A plastic lid must be joined to the steel plate that carries its hinges. You design the link at the lid's rear wall, left of the middle.

Coordinates: x from the midline, y rearward from the wheelbase's middle, z above ground. The steel plate's top is at z = 877. It has two 3.9 mm holes at y = 704, x = 45 and 90, through which 3.5 mm tapping screws come from below and reach 14 mm above the plate. The lid's lower edge is at z = 879. Its rear wall is 5 mm ABS, doubly curved to the given surface; the inner face lies near y = 725 at the edge and leans forward to about 712 at z = 915. No screw may show outside.

A hand pressing on the lid's far end puts about 160 N on this link, up or down. 60 a year.

No visible screws means glue on the lid's side, and glue wants an even gap. The wall is doubly curved, so I print the pad in PA12 powder with its back face following the wall, 0.1 mm off it. Sixty a year don't justify a mould.

The foot is 65 mm long, 14 mm wide and 18 mm high, and sits on the steel plate. Two 2.8 mm pilot holes run through its full height, so the screws cut their own thread and never bottom.

Behind it a wedge 95 mm wide fills the space to the wall, over a height of 34 mm. That gives about 3,400 mm² of glue, which 160 N shears with 0.05 MPa; the 15 mm from the screws to the wall adds about 0.12 MPa of peel. The wedge starts at z = 881: it stays clear of the steel plate, so that only the foot sets the height, and 2 mm above the lid's edge.

The model, in CadQuery:

```python
"""Left hinge pad."""

import math
import cadquery as cq

WALL = 5  # formed ABS
BOND = 0.1  # bond line on a tool face
SKIN_ROWS = [(130, 425, -936, 740), (290, 421, -936, 746), (450, 416, -934, 750), (610, 410, -916, 750),
             (760, 401, -894, 748), (880, 391, -870, 738), (965, 363, -816, 698), (1023, 294, -714, 602),
             (1052, 185, -517, 410), (1062, 71, -247, 143), (1065, 0, -50, -50)]
SKIN_PLAN = [(0.2, 0), (0.58, 0), (0.88, 0.055), (0.985, 0.13), (1, 0.25), (1.01, 0.4), (1, 0.55), (1, 0.7),
             (1.005, 0.84), (1, 0.915), (0.89, 0.975), (0.58, 0.996), (0.2, 1)]
LID_Z = 879
PILOT_D = 2.8
LID_FRAME_T = 5
LID_HINGE = (740, 871)
HINGE_PAD_SCREWS = [(45, 704), (90, 704)]


def both_sides(half):
    """Completes an outline of which the +x half is given."""
    return [*half, *[(-x, *rest) for x, *rest in reversed(half) if x]]


def block(x0, x1, y0, y1, z0, z1):
    return cq.Workplane("XY", origin=(x0, y0, z0)).box(x1 - x0, y1 - y0, z1 - z0, centered=False)


SKIN_RING = both_sides(SKIN_PLAN)


def blend(points, s, closed=False):
    """A point of the cubic B-spline over control points."""
    k = math.floor(s) if closed else min(max(math.floor(s), 0), len(points) - 4)
    f = s - k
    weights = ((1 - f) ** 3, 3 * f ** 3 - 6 * f * f + 4, -3 * f ** 3 + 3 * f * f + 3 * f + 1, f ** 3)
    return [sum(w * points[(k + j) % len(points)][i] for j, w in enumerate(weights)) / 6 for i in range(len(points[0]))]


def skin_point(around, up):
    z, half, front, rear = blend(SKIN_ROWS, up)
    x, y = blend(SKIN_RING, around, closed=True)
    return cq.Vector(half * x, front + (rear - front) * y, z)


def skin_slopes(around, up):
    return ((skin_point(around + 0.01, up) - skin_point(around - 0.01, up)) * 50,
            (skin_point(around, up + 0.01) - skin_point(around, up - 0.01)) * 50)


def skin_normal(around, up):
    along, rising = skin_slopes(around, up)
    return along.cross(rising).normalized()


def skin(depth=0):
    """The whole body as one solid, so far under its outer surface."""
    levels, count, sections = 2 * (len(SKIN_ROWS) - 3), 2 * len(SKIN_RING), []
    for level in range(levels + 1):
        places = [(11.5 + k / 2, level / 2) for k in range(count)]
        points = [skin_point(*p) - skin_normal(*p) * depth for p in places]
        if level in (0, levels):
            points = [cq.Vector(p.x, p.y, points[0].z) for p in points]
        edge = cq.Edge.makeSpline(points, periodic=True, parameters=list(range(count + 1)))
        sections.append(cq.Wire.assembleEdges([edge]))
    return cq.Solid.makeLoft(sections)


def shell_pad(blocks, screws, diameter=5.5):
    """Blocks that end on the inside of the skin, with upright screw holes."""
    pad = block(*blocks[0])
    for sizes in blocks[1:]:
        pad = pad.union(block(*sizes))
    z0, z1 = blocks[0][4:]
    holes = cq.Workplane("XY", origin=(0, 0, z0)).pushPoints(screws).circle(diameter / 2).extrude(z1 - z0)
    return pad.intersect(cq.Workplane(obj=skin(WALL + BOND))).cut(holes)


LID_FRAME_Z = LID_HINGE[1] + 1
LID_PAD_Z = LID_FRAME_Z + LID_FRAME_T


def make_left_hinge_pad():
    return shell_pad([(35, 100, 697, 711, LID_PAD_Z, LID_PAD_Z + 18), (35, 100, 697, 760, LID_Z + 8, LID_PAD_Z + 18),
                      (20, 115, 711, 760, LID_Z + 2, LID_Z + 36)], HINGE_PAD_SCREWS, PILOT_D)


result = make_left_hinge_pad()
```
